- Job: the soft body of a flat vacuum cup. It seals on the goods, grips them and springs back. 20,000 a year.
- Datum: the underside of a metal collar; depths run down from it.
- Metal spigot inside: 9 mm across to 2.5 mm deep, tapering to 7.7 mm at 3.6, a 9.5 mm barb from 5.1, end at 6.2. It has a 4.2 mm air bore.
- Rigid ring round the neck: bore 12 mm, outside 14 mm, from 2 to 4 mm deep, bore edges rounded 0.5 mm. It goes on from the collar end.
- Goods: flat, airtight, at most 10 mm below the collar. Metal must never touch them.
- Lift 1 kg at -60 kPa with a factor of two; bear 25 N pull and 10 N sideways at -90 kPa.
- Sink at most 2 mm. Stay within 30 mm across.
- -40 to 200 °C; no dark marks.
- Removable by hand.

Cold, heat and clean goods together point to unpigmented silicone; I choose 50 Shore A, pressed in a heated mould.

The lift needs 19.6 N / 0.06 MPa = 327 mm², a 20.4 mm circle. A 27 mm lip leaves a plain sealing band outside that and room to spread. Eight cleats with soles 1.5 mm above the lip stop the sinking, and the gaps between them pass the air.

The cup is 9 mm high, so the barb's end starts 2.8 mm above the goods. The 8.6 mm bore stretches 0.4 mm on the spigot and seals. A rib of 7.4 mm bore snaps behind the barb with 0.3 mm to spare, and the ramp above it leads the barb in. The mouth is chamfered to 9.6 mm, which takes the whole barb.

The ring sits in a 12 mm groove under a 14.5 mm bead. The bead's section, 107 mm², can squeeze through the ring's 113 mm² opening. Two slides form the groove.

CAD program (OpenSCAD, mm):

```openscad
// Cup, with heights up from the free lip; the collar's underside, the brief's datum, is at 9 mm.

$fn = 96;

LIP_D = 27;
LIP_EDGE = 0.3;
SEAL_D = LIP_D - 2 * LIP_EDGE;
CUP_H = 9;
CONE_H = 5;
CONE_TOP_D = 14.4;
CONE_TOP_R = 0.5;
BEAD_D = 14.5;
BEAD_R = 0.2;
STROKE = 1.5;  // the cleats' level soles stand this high and land on flat work; -90 kPa squeezes them 0.3 mm more
ROOF_H = 3.3;
CLEATS = 8;
CLEAT_W = 2;
CLEAT_OUTER_D = 20;
CLEAT_INNER_D = 10;
ROOF_D = SEAL_D - (SEAL_D - CLEAT_OUTER_D) * ROOF_H / STROKE;
NECK_BORE = 8.6;  // stretched on the spigot, which is the seal; the bead's section, 107 mm2, passes the ring's 113
NECK_LEAD = 0.5;  // takes the barb's whole diameter
RIB_BORE = 7.4;
RIB_Z = 4.2;  // its underside
RIB_LAND = 0.6;
RIB_RAMP = 1.2;  // leads the barb in at 27 degrees
RIB_R = 0.2;
POCKET_D = 9.7;  // clears the barb
RING_H = 2;
RING_BORE = 12;  // leaves 1.25 mm round the barb: the neck's wall squeezes through, but not with the rib folded onto it
RING_R = 0.5;  // leads the bead in, and can't cut the silicone

eps = 0.1;
groove_top = CONE_H + RING_H;
rib_top = RIB_Z + RIB_LAND;

// The arc of radius r that rounds corner b between its neighbours a and c
function arc(a, b, c, r, steps = 12) =
    let (
        u = (a - b) / norm(a - b),
        v = (c - b) / norm(c - b),
        half = acos(u * v) / 2,
        centre = b + (u + v) / norm(u + v) * r / sin(half),
        start = b + u * r / tan(half) - centre,
        from = atan2(start.y, start.x),
        sweep = -sign(cross(u, v)) * (180 - 2 * half)
    )
    [for (i = [0:steps]) centre + r * [cos(from + sweep * i / steps), sin(from + sweep * i / steps)]];

function xy(p) = [p[0], p[1]];

// A polygon of [radius, height, corner radius] points
module rounded_polygon(points) {
    n = len(points);
    polygon([
        for (i = [0:n - 1])
            each points[i][2] == 0
                ? [xy(points[i])]
                : arc(xy(points[(i + n - 1) % n]), xy(points[i]), xy(points[(i + 1) % n]), points[i][2])
    ]);
}

// Cleats: round-nosed wedges with level soles, which fade into the cone and leave the sealing band plain
module cleats() {
    intersection() {
        linear_extrude(CONE_H)
            for (i = [0:CLEATS - 1])
                rotate(i * 360 / CLEATS)
                    hull() {
                        translate([(CLEAT_INNER_D + CLEAT_W) / 2, 0]) circle(d = CLEAT_W);
                        translate([(LIP_D - CLEAT_W) / 2, 0]) circle(d = CLEAT_W);
                    }
        rotate_extrude()
            polygon([
                [CLEAT_OUTER_D / 2 + eps, STROKE],  // runs into the cone
                [CONE_TOP_D / 2, RIB_Z],
                [POCKET_D / 2, RIB_Z],
                [POCKET_D / 2, STROKE]
            ]);
    }
}

// Lip, cone, ring groove and bead, and the neck's bore with its rib and the pocket for the barb
module body() {
    rotate_extrude()
        rounded_polygon([
            [SEAL_D / 2, 0, 0],
            [LIP_D / 2, LIP_EDGE, 0],
            [CONE_TOP_D / 2, CONE_H, CONE_TOP_R],
            [RING_BORE / 2, CONE_H, RING_R],
            [RING_BORE / 2, groove_top, RING_R],
            [BEAD_D / 2, groove_top, BEAD_R],
            [BEAD_D / 2, CUP_H, BEAD_R],
            [NECK_BORE / 2 + NECK_LEAD, CUP_H, 0],
            [NECK_BORE / 2, CUP_H - NECK_LEAD, 0],
            [NECK_BORE / 2, rib_top + RIB_RAMP, 0],
            [RIB_BORE / 2, rib_top, 0],
            [RIB_BORE / 2, RIB_Z, RIB_R],
            [POCKET_D / 2, RIB_Z, RIB_R],
            [POCKET_D / 2, ROOF_H, 0],
            [ROOF_D / 2, ROOF_H, 0]
        ]);
}

union() {
    cleats();
    body();
}
```
